- Closes a spare receptacle opening in the terminal box of a router spindle, until a customer needs the place.
- Datum: centre of the opening, which is Ø20.
- Terminal box: flat face with four M2.5 threads on a 19.8 mm square round the opening, for slotted countersunk screws with 5.5 mm heads.
- Gasket between the two: rubber, 27 mm square, 1 mm thick, to be squeezed evenly by 0.2 mm.
- The box face is a strip 43 mm high, with the opening at mid-height.
- No load but the gasket's pressure. Fine wood dust and splashes must stay out (IP55).
- 300 a year, one per spindle.

The plate only has to press a small gasket flat on the box. It is milled from aluminium 6061-T6, 29 mm square and 3 mm thick, with 2 mm chamfers at the corners.

At 29 mm it covers the gasket with 1 mm to spare on each side. It also leaves 1.85 mm of metal between the countersinks and the edge; at the gasket's own 27 mm that would be 0.85 mm.

The countersinks are Ø5.5 over 2.9 mm holes, so each cone is 1.3 mm deep. That leaves 1.7 mm of full hole below it in the 3 mm plate, and the heads end flush.

The model, in OpenSCAD:

```openscad
// Blanking plate.

$fn = 96;

FLANGE_HOLES = 19.8;
BLANK = 29;
BLANK_T = 3;
BLANK_CHAMFER = 2;
SCREW_D = 2.9;
SCREW_SINK = 5.5;  // diameter of a 90 degree countersink

eps = 0.01;

// A countersunk through hole, with its mouth at z = BLANK_T.
module screw_hole() {
    translate([0, 0, -eps])
        cylinder(d = SCREW_D, h = BLANK_T + 2 * eps);
    translate([0, 0, BLANK_T - SCREW_SINK / 2])
        cylinder(r1 = 0, r2 = SCREW_SINK / 2 + eps, h = SCREW_SINK / 2 + eps);
}

module blank_outline() {
    hull() {
        square([BLANK, BLANK - 2 * BLANK_CHAMFER], center = true);
        square([BLANK - 2 * BLANK_CHAMFER, BLANK], center = true);
    }
}

// The plate lies across the y axis; the countersinks look to the rear, -y.
rotate([90, 0, 0])
    difference() {
        linear_extrude(BLANK_T) blank_outline();
        for (i = [-1, 1], k = [-1, 1])
            translate([i * FLANGE_HOLES / 2, k * FLANGE_HOLES / 2, 0])
                screw_hole();
    }
```
